Here is a small one: the bottom of a hand control box that lies on a granite table. The operator pushes its two sticks with one hand, so the box should not slide about; the rest of it is light.

The box is 290 x 130 outside at its lower edge, with R32 corners and 3 mm walls that lean in by 1° toward the top, and the base sits inside those walls, 4 mm up from their lower edge. Four posts in the box, at ±120 and ±42 from the middle, take 4.2 mm tapping screws from below. Four self-adhesive rubber feet, 20 mm across and 5 mm high, stick on at ±98 and ±44. Someone may lean a hand on the box. Oily fingers, dry room, 150 a year.

Weight is useful here, so the base is 2 mm steel sheet, DC01. At 283 x 123 mm it weighs 0.54 kg, about three times what aluminium of the same size would, and it sits low, right over the rubber feet.

It is a flat laser-cut blank with no bends. The outline follows the inside of the box with about 0.4 mm of gap all round and R28.5 corners, so it drops in without fitting.

Four 4.5 mm holes clear the tapping screws. There are no holes for the feet; they stick to the flat underside, close to the screws, so a leaning hand is carried almost straight down into the table. Zinc plating, 8 µm, protects it from oily fingers, and paint is not needed on a face that nobody sees.

The part in CadQuery (millimetres):

```python
"""Joystick base. z = 0 is its underside, 4 mm above the lower edge of the box's walls."""

import cadquery as cq

CLEAR = {3: 3.4, 4: 4.5, 5: 5.5, 6: 6.6, 8: 9, 10: 11}
SHELL = 3
BOX_SIZE, BOX_R, BOX_BASE_T = (290, 130, 46), 32, 2
BOX_SCREWS = [(x, y) for x in (-120, 120) for y in (-42, 42)]

inset = SHELL + 0.5

base = (
    cq.Workplane("XY")
    .rect(BOX_SIZE[0] - 2 * inset, BOX_SIZE[1] - 2 * inset)
    .extrude(BOX_BASE_T)
    .edges("|Z")
    .fillet(BOX_R - inset)
)
base = base.cut(
    cq.Workplane("XY").pushPoints(BOX_SCREWS).circle(CLEAR[4] / 2).extrude(BOX_BASE_T)
)

result = base
```
